Centre piece of a universal joint in a robot's tool shaft. It links two forks that stand at right angles.

- Each fork has a 20 mm gap between its cheeks and a floor 20 mm from the joint's centre.
- Each cheek holds a needle bearing for a 6 mm pin. The bearings' middles lie 14.5 mm from the centre, on two axes that cross at 90° in one plane.
- Pins: hardened dowels, 6 mm m6. One is 35 mm long and two are 14 mm long. They go in through the bearings' seats.
- The joint bends up to 45° any way.
- Torque: 12 N m rated and 36 N m peak at the drive, reversing. At 45° the shaft sees up to 51 N m.
- 600 a year.

A forged cross with ground trunnions makes no sense at 600 a year. I use a plain block and let bought hardened pins be the bearing surfaces. The long pin goes right through; the two short ones enter from the sides and stop on it, so both axes lie in one plane.

The block is 19.9 mm square and fills the forks' 20 mm gap, which gives the short pins the longest seat. At 51 N m each pin end carries 51 / 0.029 = 1.76 kN. A short pin has about 6.4 mm of seat, and its edge pressure reaches roughly 400 MPa. That would crush 6061 aluminium, so the block is 42CrMo4, bought at 750 MPa yield.

It is 18 mm thick, leaving 6 mm of steel over and under the pins. The upright corners are cut back by 4 mm. Seats of 5.98 mm grip the pins, and flared mouths start them straight.

The model, in build123d:

```python
"""Cross."""

from build123d import *

LEAD_IN = 0.5
YOKE_GAP = 20
CUP = (6, 10, 9)
CROSS_W, CROSS_T, CROSS_CORNER = YOKE_GAP - 0.1, 3 * CUP[0], 4  # a block with a pin's diameter of steel over and under its pins
PIN_GRIP = 0.02  # the pins' seats are this much under their nominal 6 mm


def section_of(profile):
    """The half section of a turned piece. A point is (r, z), or (r, z, radius) if an arc leads to it; a positive radius turns anticlockwise."""
    with BuildSketch(Plane.XZ) as half:
        with BuildLine():
            for a, b in zip(profile, profile[1:] + profile[:1]):
                if len(b) == 3:
                    RadiusArc(a[:2], b[:2], -b[2])
                else:
                    Line(a[:2], b[:2])
        make_face()
    return half.sketch


def turned(profile):
    with BuildPart() as part:
        revolve(section_of(profile), axis=Axis.Z)
    return part.part


def pin_seat(d, length, mouth):
    """A seat along y, with a lead-in at each end."""
    half = [(mouth / 2, length / 2), ((d - PIN_GRIP) / 2, (length - mouth + d - PIN_GRIP) / 2)]
    return Rot(90, 0, 0) * turned([(0, length / 2), *half, *[(r, -z) for r, z in half[::-1]], (0, -length / 2)])


def cross_outline():
    with BuildSketch() as outline:
        Rectangle(CROSS_W, CROSS_W)
        chamfer(outline.vertices(), CROSS_CORNER)
    return outline.sketch


CROSS_MOUTH = CUP[0] + 2 * LEAD_IN

with BuildPart() as cross:
    extrude(cross_outline(), amount=CROSS_T / 2, both=True)
    chamfer(cross.edges().filter_by(Plane.XY), LEAD_IN)
    for turn in (0, 90):
        add(pin_seat(CUP[0], CROSS_W, CROSS_MOUTH), rotation=(0, 0, turn), mode=Mode.SUBTRACT)

result = cross.part
```
